Lid for a hardener tank on a resin supply stand. All positions are from the tank's axis.

It closes a flange 280 mm across with eight M12 screws on a 240 mm circle, in 13.5 mm holes, the first at 22.5 degrees. A flat gasket with a 162 mm opening lies between. Air inside reaches 3 bar.

Two bought fittings stand on the lid and open into the tank. The filling funnel has an M16 x 1.5 stub, 11 mm long, and widens to 128 mm higher up, where its clamp's wing screw reaches 105 mm from the funnel's axis towards +x and up to 20 mm towards +y. The funnel weighs 1.4 kg. The air connector with its relief valve has an M12 x 1 stub, also 11 mm long, and is 20 mm across and 65 mm tall. Its hose leaves upwards and must not foul the funnel. One person lifts the lid off for cleaning. Make 40 a year.

A flat disc is enough here, and it can be cut by laser from 12.7 mm plate in 304 with its eight screw holes; the two threads are drilled and tapped afterwards.

The thickness serves two needs. Taken as a disc resting freely on the screw circle with 3 bar all over, it sees 1.24 x 0.3 x (120 / 12.7)² = 33 MPa, where 304 yields at about 205 MPa. It bows 0.7 x 0.3 x 120⁴ / (193000 x 12.7³) = 0.11 mm in the middle, so it stays flat enough on the gasket. It also takes the whole 11 mm of each stub, so no thread end hangs in the tank to collect hardener.

The funnel sits at (-50, -30) and the air connector at (45, 35). That puts them 115 mm apart and leaves 41 mm between the funnel's rim and the connector, and 35 mm between the wing screw and the connector, enough for the hose to rise. Both lie well inside the gasket's opening. The lid weighs about 6 kg, and about 7.5 kg with its two fittings, which one person can lift.

CAD program (CadQuery, mm):

```python
"""Small lid. The origin lies on the tank's axis; z = 0 is the underside of the tank's flange, 14.4 below the lid."""

import cadquery as cq

PLATE_1_2 = 12.7
CLEARANCE = {3: 3.4, 4: 4.5, 5: 5.5, 6: 6.6, 8: 9, 10: 11, 12: 13.5}

SMALL = {"flange": 280, "circle": 240, "bolts": 8}
TANK_PLATE = PLATE_1_2
GASKET_GAP = 1.7
LID_UNDER = TANK_PLATE + GASKET_GAP
OUTLET_THREAD = 16
FUNNEL_AT = (-50, -30)
SMALL_RELIEF_AT = (45, 35)


def flange_disc(tank, z0, z1):
    return (
        cq.Workplane("XY", origin=(0, 0, z0))
        .circle(tank["flange"] / 2)
        .extrude(z1 - z0)
        .polarArray(tank["circle"] / 2, 180 / tank["bolts"], 360, tank["bolts"])
        .circle(CLEARANCE[12] / 2)
        .cutBlind(z1 - z0)
    )


def make_small_lid():
    return (
        flange_disc(SMALL, LID_UNDER, LID_UNDER + TANK_PLATE)
        .pushPoints([FUNNEL_AT])
        .circle(OUTLET_THREAD / 2)
        .cutBlind(TANK_PLATE)  # M16 x 1.5
        .pushPoints([SMALL_RELIEF_AT])
        .circle(12 / 2)
        .cutBlind(TANK_PLATE)  # M12 x 1
    )


result = make_small_lid()
```
